On a robot head that shuttles sideways at up to 11 m/s², the rear of the motor box has to be closed and the end of a drag chain carried. The datum is midway between two M4 threads, 60 mm apart, in the rear edge of the box's top plate, which lies 1.2 mm inside the box's rear face. Left and right are as seen from the front. The opening is 87.6 mm wide and runs from 79 mm below to 43 mm above. The chain's last link, 46 mm wide, lies level behind the box with its upper face 37.6 mm up. It has M3 inserts 12.4 mm to the right, 14 and 38 mm behind the box's rear face. Chain and cables hang on it with about 10 N. Five lines, up to 7 mm thick, must pass into the box without chafing. The firm builds 300 heads a year.

One folded sheet can do both jobs, so I make it an angle of 1.21 mm DC01, laser-cut, bent once and powder-coated.

The upright leg closes the opening from its lower edge up to the chain's level. Above it a slot of 4 mm stays open, too narrow for a finger. At 86.6 mm wide it has 0.5 mm of room each side. The other leg turns rearward for 49 mm, over the chain's full width, and the last link is screwed up against its underside. There 10 N at 26 mm gives 260 N mm. On a section of 86.6 × 1.21² / 6 = 21 mm³ that is 12 MPa, so no rib is needed. Sideways pull lies in the plane of that leg, where it is stiff.

That leg's two rear corners travel with the head, 49 mm behind the box, where square ones could cut a hand. So I round them to a radius of 5 mm in the laser-cut blank.

A 20 mm hole with a rubber grommet lets the lines in, 28 mm left and 24 mm up, clear of the screws.

The model, in FreeCAD:

```python
"""Head back. X points right as seen from the front, Y rearward and Z up.

The datum between the M4 threads is at X 0, Z 752, and the box's rear face is at Y 607.
"""

import FreeCAD as App
import Part
from FreeCAD import Vector
import math

THIN = 1.21
CLEAR = {3: 3.4, 4: 4.5, 5: 5.5, 6: 6.6, 8: 9.0, 10: 11.0}
MOTOR_WEB = 8
BRIDGE_TOP = 598
X_CHAIN_Y = 633
X_CHAIN_START = -272
X_CHAIN = dict(pitch=25, high=20, wide=46, headings=[0] * 20 + [10, 36, 62, 88, 110, 129, 146, 158, 163, 164, 165, 166, 168, 171, 175, 180, 180])
HEAD_X = -3
HEAD_HALF = 45
BOX_REAR, BOX_LOW, HEAD_IN = 607, 673, HEAD_HALF - THIN
TOP_PLATE_Z = (739, 756)
BACK_HOLE_AT = (-28, 776)
X, Y, Z = Vector(1, 0, 0), Vector(0, 1, 0), Vector(0, 0, 1)


def both(u):
    return -u, u


def polar(r, angle, centre=(0, 0)):
    return centre[0] + r * math.cos(math.radians(angle)), centre[1] + r * math.sin(math.radians(angle))


def chain_pins(pitch, high, headings, **_):
    """The pins of a drag chain, from its fixed end on the ground."""
    pins = [(0, high / 2)]
    for heading in headings:
        pins.append(polar(pitch, heading, pins[-1]))
    return pins


X_CHAIN_END = chain_pins(**X_CHAIN)[-1]
X_HANGER_Z = BRIDGE_TOP + THIN + X_CHAIN_END[1] + X_CHAIN["high"] / 2

half = HEAD_IN - 0.5
rear = X_CHAIN_Y + X_CHAIN["wide"] / 2
bend = (BOX_REAR + THIN, X_HANGER_Z - THIN)


def point(y, z):
    return Vector(-half, y, z)


def bend_arc(r):
    return Part.Arc(*[point(*polar(r, angle, bend)) for angle in (180, 135, 90)]).toShape()


def line(a, b):
    return Part.LineSegment(point(*a), point(*b)).toShape()


# The section of the bent sheet
inner, outer = THIN, 2 * THIN
profile = Part.Wire([
    line((BOX_REAR, BOX_LOW), (BOX_REAR, bend[1])),
    bend_arc(inner),
    line((bend[0], X_HANGER_Z), (rear, X_HANGER_Z)),
    line((rear, X_HANGER_Z), (rear, X_HANGER_Z + THIN)),
    line((rear, X_HANGER_Z + THIN), (bend[0], X_HANGER_Z + THIN)),
    bend_arc(outer),
    line((BOX_REAR - THIN, bend[1]), (BOX_REAR - THIN, BOX_LOW)),
    line((BOX_REAR - THIN, BOX_LOW), (BOX_REAR, BOX_LOW)),
])
back = Part.Face(profile).extrude(X * (2 * half))

corners = [e for e in back.Edges if e.CenterOfMass.y > rear - 0.01 and e.BoundBox.XLength < 0.01]
back = back.makeFillet(5, corners)  # these corners travel with the head, and must not cut a hand

# Clearance holes
holes = []
for x in both(30):
    at = Vector(x, BOX_REAR - THIN - 1, TOP_PLATE_Z[1] - MOTOR_WEB / 2)
    holes.append(Part.makeCylinder(CLEAR[4] / 2, THIN + 2, at, Y))
for y in both(12):
    x = X_CHAIN_START - HEAD_X + X_CHAIN_END[0] + X_CHAIN["pitch"] / 2
    at = Vector(x, X_CHAIN_Y + y, X_HANGER_Z - 1)
    holes.append(Part.makeCylinder(CLEAR[3] / 2, THIN + 2, at, Z))

at = Vector(BACK_HOLE_AT[0], BOX_REAR - THIN - 1, BACK_HOLE_AT[1])
holes.append(Part.makeCylinder(20 / 2, THIN + 2, at, Y))

result = back.cut(holes)
Part.show(result)
```
